The saw plate of a harvester head is 15.9 mm thick and holds one end of each lower knife's fixed pin, 38.1 mm in diameter, which ends 27.7 mm beyond the plate's outer face. This piece supports the pin over that length; a limb caught at the knife's tip puts about 50 kN across the pin here. The saw's fixed knife, 40 mm high, is welded to the same face, 43 mm from the pin's axis. Sawdust and chain oil fill the space, the saw chain sweeps past 99 mm above the plate, and 120 pieces a year are needed.

The plate alone would take 50 kN on 38.1 × 15.9 mm, or 83 MPa, and blows would soon widen the hole. A ring as long as the pin's end brings the seat to 43.5 mm and the pressure down to 30 MPa.

It is turned from S355 bar, which welds to the plate without trouble. At 70 mm outside, the wall is 16 mm thick and leaves a long weld round the foot. Only 8 mm remain to the fixed knife, so the ring is welded before the knife, while the torch still reaches all round. The length is 27.7 mm, flush with the pin and far below the chain. The free outer edge has a 3 mm chamfer.

The bore is finished to 38.15 mm together with the plate's after welding. Bored beforehand, the two holes would not line up once the weld has shrunk.

CAD program (build123d, mm):

```python
"""Pin boss."""

import math
from build123d import *

T16 = 15.88
T19 = 19.05
T25 = 25.4
UPPER_BAY, LOWER_BAY = (-621, -352), (305, 540)  # between the knife shelves
TOP = UPPER_BAY[0] - T19
KNIFE_PIN = 38.1
KNIFE_PIN_LENGTH = UPPER_BAY[1] + T16 - TOP
KNIFE_SEAT = KNIFE_PIN + 0.05  # in the shelves
PIN_BOSS = (70, KNIFE_PIN_LENGTH - T25 - (LOWER_BAY[1] - LOWER_BAY[0]) - T16)


def outline(corners):
    """A face through corners (x, y), or (x, y, radius) where they are rounded."""
    points, runs, edges = [Vector(c[0], c[1]) for c in corners], [], []
    for k, corner in enumerate(corners):
        p = points[k]
        a, b = (points[k - 1] - p).normalized(), (points[(k + 1) % len(points)] - p).normalized()
        half = math.radians(a.get_angle(b)) / 2
        radius = corner[2] if len(corner) > 2 else 0
        runs.append((p + a * (radius / math.tan(half)), p + b * (radius / math.tan(half))))
        if radius:
            edges.append(Edge.make_three_point_arc(runs[-1][0], p + (a + b).normalized() * (radius / math.sin(half) - radius), runs[-1][1]))
    edges += [Edge.make_line(runs[k - 1][1], runs[k][0]) for k in range(len(runs))]
    face = Face(Wire(edges))
    return face if face.normal_at().Z > 0 else -face


def turned(*profile):
    """Revolves the profile (radius, z) about z."""
    with BuildPart() as part:
        revolve(Plane.XZ * outline(profile), Axis.Z)
    return part.part


bore = KNIFE_SEAT

d, length = PIN_BOSS

result = turned((bore / 2, 0), (d / 2, 0), (d / 2, length - 3), (d / 2 - 3, length), (bore / 2, length))
```
